- Two upright rails, 142 mm apart, hold a camera boom above a moving toolbar. 300 a year.
- Heights are from the middle of the foot fixing, which is two M8 threads in a steel block, at ±45 mm, entered from the front.
- Two cross ties bolt on behind, at +105 and +220 mm.
- In front, the boom's plate takes two M8 bolts per rail, 140 mm apart. Its middle must clamp at any height from +170 to +555 mm.
- Boom and camera weigh 12 kg and hang out to one side: 110 N m on the pair, three times that on bumps. The picture mustn't shake, so stiffness counts more than strength.
- Outdoors; no rust on the sliding faces.

Height has to be stepless, so rows of holes are out and a slot is in. A slotted aluminium profile brings its slots ready made. I take the 45 x 90 mm size with the 90 mm set fore and aft, where the boom nods. Its long sides are closed and 3.5 mm thick, and form a box cell: a profile slotted on all sides would twist far more easily under a load that hangs out to one side. The slots in the two narrow faces take M8 slot nuts, for the boom in front and the ties behind.

On bumps the pair carries 330 N m. Over 142 mm that is 2.3 kN up one rail and down the other, little for this section.

The rail runs from −70 to +650 mm: 25 mm below the lowest foot bolt, and 25 mm above the boom's top bolt at its highest setting. So it is sawn to 720 mm, drilled twice at 9 mm through the slots, and left unpainted.

The model, in CadQuery:

```python
"""Mast rail, upright along z. The middle of its foot fixing, from which the brief counts heights, lies at z = UPPER_SHAFT_Z = 1680."""

import cadquery as cq

CLEAR = {3: 3.4, 5: 5.5, 6: 6.6, 8: 9, 10: 11, 12: 13.5, 16: 17.5, 20: 22}  # clearance holes
FRAME_TUBE = (100, 100, 5, 10)
TOP_Z = 1500
SHAFT_RISE = 130
UPPER_SHAFT_Z = TOP_Z + FRAME_TUBE[1] / 2 + SHAFT_RISE
MAST_BOLT_Z = 45
PROFILE = 45
RAIL_DEPTH, RAIL_WALL, SLOT_LIP = 90, 3.5, 3.5  # a closed section, stiff against twist
MAST_FOOT, MAST_TOP = 1610, 2330


def slot_outline(h):
    """An 8 mm T-slot in the face y = h."""
    half = [(4, h), (4, h - SLOT_LIP), (10, h - SLOT_LIP), (10, h - 6.5), (4, h - 12.5)]
    return half + [(-x, y) for x, y in half[::-1]]


length = MAST_TOP - MAST_FOOT
foot = cq.Workplane("XY", origin=(0, 0, MAST_FOOT))

# The 45 x 90 profile: closed sides, and a slot in each narrow face
slot = foot.polyline(slot_outline(RAIL_DEPTH / 2)).close().extrude(length)
cell = foot.rect(PROFILE - 2 * RAIL_WALL, RAIL_DEPTH - 2 * (12.5 + RAIL_WALL)).extrude(length)
corner_voids = foot.rarray(PROFILE - 12, RAIL_DEPTH - 12, 2, 2).rect(6, 6).extrude(length)

rail = (
    foot.rect(PROFILE, RAIL_DEPTH)
    .extrude(length)
    .edges("|Z")
    .chamfer(1.5)
    .cut(slot)
    .cut(slot.mirror("XZ"))
    .cut(cell)
    .cut(corner_voids)
)

bolt_holes = (
    cq.Workplane("XZ")
    .pushPoints([(0, UPPER_SHAFT_Z + MAST_BOLT_Z), (0, UPPER_SHAFT_Z - MAST_BOLT_Z)])
    .circle(CLEAR[8] / 2)
    .extrude(RAIL_DEPTH, both=True)
)

result = rail.cut(bolt_holes)
```
